- Job: close the open end of a tilting camera housing and centre the lamp unit beside it. Positions are from the tilt axis.
- Housing: 37.6 mm bore, with a ledge of 34.8 mm inside diameter 2 mm below its end. In line with each M2 thread of the lamp unit, the ledge has a pocket 4.4 mm across and 3 mm deep for the screw's head.
- Lamp unit: its flat face meets the housing's end; 26 mm bore on the axis; two M2 threads 8 mm forward, 14 mm up and down. It is screwed to this part before the housing is closed.
- Two M2.5 screws pass from end to end at 16.9 mm radius, 50 degrees above and below the rearward direction, and draw lamp unit and housing together.
- Leads: the camera's along the axis, and two pairs of 0.55 mm wires each at 7.3 mm forward, 9.4 mm up and down.
- It must pass on the clamping force when the housing strikes a wall.
- Indoors, with dust and drips; 100 a year.

The space between ledge and lamp unit is 2 mm, so the cap is a 2 mm disc that fills it and passes the clamping force straight through. At 37.4 mm across it has 0.1 mm of play all round and overlaps the ledge by 1.3 mm.

A spigot 25.8 mm across and 1.2 mm high centres the lamp unit in its bore. An 18 mm hole lets the leads through on the axis, with two 3 mm holes for the lamp wires. The M2 screws go in from the inner side while the cap is still loose.

The long screws pass close to the rim. A closed hole of 2.9 mm would leave a skin of 0.35 mm outside it, too thin to sinter soundly, so both holes are open to the edge through 2.4 mm slots.

PA12 sintered from powder matches the housing's give in a blow and needs no tool.

The part in CadQuery (millimetres):

```python
"""Barrel cap. Drawn at the +x end, and fitted at the other."""

import math
import cadquery as cq

CLEAR = {2: 2.2, 2.5: 2.7, 3: 3.2}  # ISO 273, fine
WALL = 1.2  # of all nylon shells
GAP = 0.2  # round a sintered piece


def polar(r, angle):
    return r * math.cos(math.radians(angle)), r * math.sin(math.radians(angle))


BARREL_D, BARREL_HALF, BARREL_END = 40, 20.5, 2
BLOCK_BORE = 26
BLOCK_SCREWS = [(-8, -14), (-8, 14)]  # y, z
TILT_MOTOR = (23, 16)
TIE_R = 16.9
TIE_ANGLE = 50
TIES = [polar(TIE_R, side * TIE_ANGLE) for side in (-1, 1)]  # y, z
LEAD_WAY = (-7.3, 9.4)


def section(x):
    """A workplane across the barrel, with y and z as its axes."""
    return cq.Workplane("YZ", origin=(x, 0, 0))


def barrel_face(body):
    """The pilot and the screw holes for a lamp block, at the +x end."""
    pilot = (
        section(BARREL_HALF)
        .circle((BLOCK_BORE - GAP) / 2)
        .circle((TILT_MOTOR[0] + 0.6) / 2)
        .extrude(WALL)
    )
    inside = section(BARREL_HALF - BARREL_END)
    screws = inside.pushPoints(BLOCK_SCREWS).circle((CLEAR[2] + GAP) / 2).extrude(BARREL_END)
    ties = inside.pushPoints(TIES).circle((CLEAR[2.5] + GAP) / 2).extrude(BARREL_END)
    leads = (
        inside.pushPoints([(LEAD_WAY[0], side * LEAD_WAY[1]) for side in (-1, 1)])
        .circle(3 / 2)
        .extrude(BARREL_END + WALL)
    )
    return body.union(pilot).cut(screws).cut(ties).cut(leads)


cap = (
    section(BARREL_HALF - BARREL_END)
    .circle((BARREL_D - 2 * WALL - GAP) / 2)
    .circle(18 / 2)
    .extrude(BARREL_END)
)
cap = barrel_face(cap)
for side in (-1, 1):  # the long screws' holes are open to the rim
    slot = (
        section(0)
        .center((TIE_R + BARREL_D) / 2, 0)
        .rect(BARREL_D - TIE_R, 2.4)
        .extrude(BARREL_HALF)
        .rotate((0, 0, 0), (1, 0, 0), side * TIE_ANGLE)
    )
    cap = cap.cut(slot)

result = cap
```
